This wheel sits on the polar axis of a telescope mount. A clutch holds it to the fixed housing, and a worm on the turning part walks round it. Datum: the fixed housing's front face, on the axis, forward positive.

- Housing bore 62 mm, 27 mm deep behind the datum, in die-cast aluminium. The wheel turns in it when the clutch is open.
- Spindle of 41.94 mm, also aluminium, turns inside the wheel.
- Thrust washers bear on the wheel at 1 mm (62.3 × 67.5 mm) and at 22 mm (42.3 × 47.2 mm).
- Clutch pad, 6.7 mm wide, presses radially at −13 mm.
- Worm: single start, right hand, module 0.5, pitch diameter 9 mm, axis 37.05 mm from the wheel's and 18 mm forward. Ratio 130 to 1.
- Room in front of the housing: 68 mm diameter.
- Torque 3 N m, peak 12 N m; greased; −10 to 40 °C.
- 4,000 a year.

One piece has to be gear, clutch drum and bearing, all running true to each other. I turn bore and sleeve in one chucking, then the blank. The teeth are gashed at the worm's lead angle and finished with a plunged hob.

At 12 N m the teeth carry 12 / 0.0326 = 370 N. On one tooth, over the 6 mm that the worm covers, that is about 370 / (6 × 0.5 × 0.45) = 275 MPa, which calls for 7075-T6.

The face is 8 mm wide. A throat in its middle, 3.3 mm wide and 0.25 mm deep, lets the teeth wrap the worm and bear along a line instead of at a point.

The sleeve is 61.94 mm outside and 42 mm inside, leaving 0.06 mm of play on each journal before coating. Housing and spindle are aluminium too, and a bare wheel would gall on them even when greased. So sleeve and bore are hard-anodised 0.02 mm thick, with the teeth masked; half of that grows outward, which leaves 0.04 mm of play. Its wall of 10 mm stays round under the pad. It ends at −25 mm, clear of the bore's floor. A 67.4 mm flange backs the rear washer almost to its edge.

CAD program (CadQuery, mm):

```python
"""RA worm wheel. Z runs forward along its axis; the housing's front face, the brief's datum, is at Z = -65."""

import math
import cadquery as cq


def sin(degrees):
    return math.sin(math.radians(degrees))


def cos(degrees):
    return math.cos(math.radians(degrees))


def tan(degrees):
    return math.tan(math.radians(degrees))


def polar(radius, degrees):
    return radius * cos(degrees), radius * sin(degrees)


RA_FRONT = -65
RA_JOURNAL = 42
RA_SLEEVE = 62
RA_SLEEVE_END = -90
WASHER = 1
JOURNAL_PLAY = 0.06
WORM_MODULE = 0.5
WORM_PITCH_D = 9
RA_TEETH = 130
WORM_BACKLASH = 0.01
WHEEL_WIDTH, THROAT_WIDTH, THROAT = 8, 3.3, 0.25  # the teeth's face; the throat in its middle, of 5.6 radius round the worm's 5, and its depth
LEAD_ANGLE = math.degrees(math.atan(WORM_MODULE / WORM_PITCH_D))
RA_WORM = (-47, (WORM_MODULE * RA_TEETH / cos(LEAD_ANGLE) + WORM_PITCH_D) / 2)


def teeth(module, count, shift, height, turn, helix, backlash):
    """The outline of an involute gear of 20 degrees pressure angle, with a tooth on X before the turn."""
    pitch = module * count / 2 / cos(helix)
    base, tip, root = pitch * cos(20), pitch + module * (1 + shift), pitch - module * (1.25 - shift)

    def involute(r):
        a = math.acos(base / r)
        return math.degrees(math.tan(a) - a)

    def half(r):
        return math.degrees((module * (math.pi / 2 + 2 * shift * tan(20)) - backlash) / 2 / pitch) + involute(pitch) - involute(r)

    flank = (root, (2 * root + tip) / 3, tip)
    outline = cq.Workplane("XY", origin=(0, 0, height))
    for k in range(count):
        middle = turn + 360 * k / count
        rising, falling = ([polar(r, middle + side * half(r)) for r in flank] for side in (-1, 1))
        outline = outline.lineTo(*rising[0]) if k else outline.moveTo(*rising[0])
        outline = outline.threePointArc(rising[1], rising[2]).lineTo(*falling[2]).threePointArc(falling[1], falling[0])
    return outline.close().val()


RA_WHEEL_FACE = RA_WORM[0] + WHEEL_WIDTH / 2
RA_WHEEL_HUB = [
    (RA_JOURNAL / 2, RA_SLEEVE_END + 0.5),
    (RA_JOURNAL / 2 + 0.5, RA_SLEEVE_END),
    (RA_SLEEVE / 2 - 0.5, RA_SLEEVE_END),
    ((RA_SLEEVE - JOURNAL_PLAY) / 2, RA_SLEEVE_END + 0.5),
    ((RA_SLEEVE - JOURNAL_PLAY) / 2, RA_FRONT + WASHER),
    (33.7, RA_FRONT + WASHER),
    (33.7, RA_FRONT + 3.5),
    (30, RA_FRONT + 3.5),
    (30, RA_WHEEL_FACE),
    (RA_JOURNAL / 2 + 0.5, RA_WHEEL_FACE),
    (RA_JOURNAL / 2, RA_WHEEL_FACE - 0.5),
]
middle = RA_WORM[0]

twist = math.degrees(tan(LEAD_ANGLE) / (WORM_MODULE * RA_TEETH / 2))


def section(z):
    shift = THROAT / WORM_MODULE if z else 0
    return teeth(WORM_MODULE, RA_TEETH, shift, middle + z, z * twist, LEAD_ANGLE, WORM_BACKLASH)


wheel = cq.Workplane(obj=cq.Solid.makeLoft([section(side * THROAT_WIDTH / 2) for side in (-1, 0, 1)]))
for side in (-1, 1):
    end = cq.Solid.makeLoft([section(side * width / 2) for width in (THROAT_WIDTH, WHEEL_WIDTH)], True)
    wheel = wheel.union(cq.Workplane(obj=end), clean=False)

bore = cq.Workplane("XY", origin=(0, 0, middle - WHEEL_WIDTH)).circle(RA_JOURNAL / 2 + 1).extrude(2 * WHEEL_WIDTH)
hub = cq.Workplane("XZ").polyline(RA_WHEEL_HUB).close().revolve(360, (0, 0, 0), (0, 1, 0))

result = wheel.cut(bore).union(hub)
```
